- Clamps the rotor of an angle sensor onto the tail of a motor shaft.
- Datum: the end face of the tail, 12.7 mm in diameter, z outward.
- The sensor rotor's ledge stands at z = 0.5, from 12.7 to 16.7 mm in diameter; a recess of 16.7 mm surrounds it.
- An M4 cap screw, 10 mm long with a head 7 mm wide and 4 mm high, goes into the shaft's end. Its thread is 10.7 mm deep, with a 60° centre, 5 mm wide, at the mouth.
- The sensor's fixed cover begins at z = 9 and must not be touched.
- Allow for 2 kN of screw force, at up to 110 °C and 4,500 rpm.
- Quantity: 4,000 a year.

A standard M4 washer is too small to reach the ledge, so this is a turned ring, 16 mm outside with a 4.3 mm bore. It drops into the 16.7 mm recess and bears on the sensor rotor alone; the 0.5 mm gap to the shaft's end makes sure that the screw clamps the rotor and not the shaft.

It spans that gap like a small bridge. With 2 kN from the head at a mean radius of 2.8 mm and the ledge at 7.1 mm, a cut across the middle sees about 2,740 N mm. At 3 mm thick that is some 160 MPa, easy for tempered 42CrMo4. Half the thickness would mean four times the stress and a dished washer.

More thickness isn't free either: the screw head now ends at z = 7.5, 1.5 mm short of the cover, and the screw reaches 6.5 mm into the shaft, about 5 mm of it in full thread. Edges are broken by 0.2 mm, and the ring is blackened.

The part in CadQuery (millimetres):

```python
"""Resolver washer. Here z = 0 is the face that bears on the sensor rotor's ledge, 0.5 mm outward of the shaft's end."""

import cadquery as cq

RETAINER_D, RETAINER_BORE, RETAINER_T = 16, 4.3, 3

result = (
    cq.Workplane("XY")
    .circle(RETAINER_D / 2)
    .circle(RETAINER_BORE / 2)
    .extrude(RETAINER_T)
    .faces("<Z or >Z")
    .edges()
    .chamfer(0.2)
)
```
